Each eye of a toy robot has a coloured iris round a dark pupil. The eye's white is a curved wall; a black cover stands some way behind it.

- Seat: a tapered hole through the wall. It is 14.06 mm across at the front and narrows toward the back by 18.5 degrees a side.
- The seat's front plane lies 47.1 mm from the eyes' pivot axis. A fixed mask with an inner radius of 48.1 mm passes in front, and the iris must not touch it as the eyes swing.
- The colour should have depth, and the pupil must look black from in front.
- It must stay in place when the toy is dropped.
- 120,000 a year, two per toy.

A black pupil needs no second colour: a hole shows the black cover behind. So the iris is a plain ring, 14 mm across with an 8.6 mm pupil, moulded in blue tinted polycarbonate that light can enter. The same black cover stands behind the ring, and would swallow the colour of a clear tint. The tint is therefore milky, with a little white pigment that sends the light back blue.

Its edge repeats the seat's 18.5 degree taper. The ring centres itself, cannot be pushed through to the back, and is cemented all round. It is 2 mm thick, enough for a glued edge.

The face is flat, so its side edges lie farther from the pivot than its middle: √(47.1² + 7²) = 47.6 mm. That leaves 0.5 mm to the mask. The mould parts at the face, and the gate goes on the back, where it is out of sight.

CAD program (FreeCAD, mm):

```python
"""Iris."""

import math
import FreeCAD as App
import Part
from FreeCAD import Vector

DRAFT = 0.6
IRIS_ANGLE, IRIS_D, PUPIL_D, IRIS_FACE, IRIS_BACK = 17, 14.0, 8.6, 47.1, 45.1


def slope(height, angle=DRAFT):
    return abs(height) * math.tan(math.radians(angle))


def make_iris():
    """A tinted ring, through whose pupil the black cover shows.
    Its back is z = 0, 45.1 mm from the eyes' pivot axis; its face looks toward +z."""
    front = IRIS_FACE - IRIS_BACK
    ring = Part.makeCone(IRIS_D / 2 - slope(front, IRIS_ANGLE + 1.5), IRIS_D / 2, front)
    pupil = Part.makeCone(PUPIL_D / 2 - slope(front), PUPIL_D / 2, front)
    return ring.cut(pupil)


result = make_iris()
Part.show(result)
```
